Along the inside of a circuit breaker's steel beam run 8 mm copper gas pipes and an 8 mm cable, which need holding at four places; one kind of bracket is to serve for both, 1600 a year. It stands on the beam's 6 mm thick inner lip, which is flat for 46 mm from its free edge; the pipe's axis lies 42 mm inward of that edge and 16 mm above the lip, the cable's axis 64 mm above the lip in the same upright plane, and at two places a second pipe passes at 30 mm. Those two places hold the cable, and the other two hold the pipe at 16 mm. Pipe and cable are held by one-hole saddle clips for M5 screws, whose hole lies 13 mm above the axis; the load is a fraction of a kilogram, shaken at every operation, and the beam is hot-dip galvanised once fabricated.

Pipes and cable run beside the lip and not over it, so the bracket is an angle: a foot on the lip and an upright that meets them. It is laser-cut from 6 mm S235 and folded once. This is the lip's own thickness and a weldable steel, so it can be welded on and galvanised with the beam.

The foot is 78 mm deep. It rests on 40 mm of the flat lip and reaches 38 mm inward, which puts the upright's face just against the 8 mm pipes. They lie on it without being bent, and the second pipe passes along the same face.

Two M5 threads sit 29 and 77 mm above the lip, each 13 mm over its axis, as the clips need. Every bracket has both, so there is only one part to stock. Where the second pipe passes it covers the lower thread, which stays empty there. The 6 mm plate gives about seven turns of thread, so no nuts are needed inside the beam. They are tapped after galvanising, as the zinc would fill them.

The bracket is 40 mm wide and 92 mm high, which leaves 15 mm above the upper thread.

The model, in build123d:

```python
"""Pipe bracket. Its foot lies on the beam's lip, whose top is z = 0 and whose free edge is at y = 38; the pipes and the cable pass its face at y = 0."""

from math import acos, sin, tan
from build123d import *

NY = (0, -1, 0)
PLATE_T = 15
LEG_L = 1560
BEAM_T = 6
BEAM_Z = LEG_L + 2 * PLATE_T
PIPE_RUN_Z = (1612, 1626, 1612)
PIPE_BRACKET = (40, 78, 92)
BEAM_CABLE_Z = 1660
SADDLE_SCREW = 13
DOWN = (Align.CENTER, Align.CENTER, Align.MAX)


def outline(*corners, plane=Plane.XY):
    """A closed outline; a third number rounds that corner."""
    if sum(a[0] * b[1] - a[1] * b[0] for a, b in zip(corners, corners[1:] + corners[:1])) < 0:
        corners = corners[::-1]
    points, turns = [Vector(*c[:2]) for c in corners], []
    for corner, before, here, after in zip(corners, points[-1:] + points, points, points[1:] + points[:1]):
        if len(corner) == 2:
            turns.append([here])
            continue
        back, on = (before - here).normalized(), (after - here).normalized()
        half, radius = acos(back.dot(on)) / 2, corner[2]
        turns.append([here + back * radius / tan(half), here + (back + on).normalized() * (radius / sin(half) - radius), here + on * radius / tan(half)])
    edges = []
    for turn, following in zip(turns, turns[1:] + turns[:1]):
        if len(turn) == 3:
            edges.append(Edge.make_three_point_arc(*turn))
        if (turn[-1] - following[0]).length > 1e-6:
            edges.append(Edge.make_line(turn[-1], following[0]))
    return plane * Face(Wire(edges))


def folded(thickness, radius, *path, plane=Plane.XZ):
    """The section of a sheet with square bends; the metal lies to the left of the path."""
    points = [Vector(*p) for p in path]
    lefts = [Vector(0, 0, 1).cross(b - a).normalized() for a, b in zip(points, points[1:])]
    near, far = [path[0]], [tuple(points[0] + lefts[0] * thickness)[:2]]
    for point, before, after in zip(points[1:], lefts, lefts[1:]):
        outside = before.cross(after).Z > 0
        near.append((point.X, point.Y, radius + thickness * outside))
        far.append((*tuple(point + (before + after) * thickness)[:2], radius + thickness * (not outside)))
    return outline(*near, path[-1], tuple(points[-1] + lefts[-1] * thickness)[:2], *far[::-1], plane=plane)


def facing(point, way):
    """A place whose z points that way, out of a face."""
    return Plane(point, z_dir=way).location


def drill(diameter, depth, *places):
    with Locations(*places):
        Cylinder(diameter / 2, depth, align=DOWN, mode=Mode.SUBTRACT)


width, depth, height = PIPE_BRACKET
with BuildPart() as part:
    extrude(folded(BEAM_T, BEAM_T, (0, height), (0, 0), (depth, 0), plane=Plane.YZ), width / 2, both=True)
    drill(5, BEAM_T, *[facing((0, 0, z + SADDLE_SCREW - BEAM_Z - BEAM_T), NY) for z in (PIPE_RUN_Z[2], BEAM_CABLE_Z)])

result = part.part
```
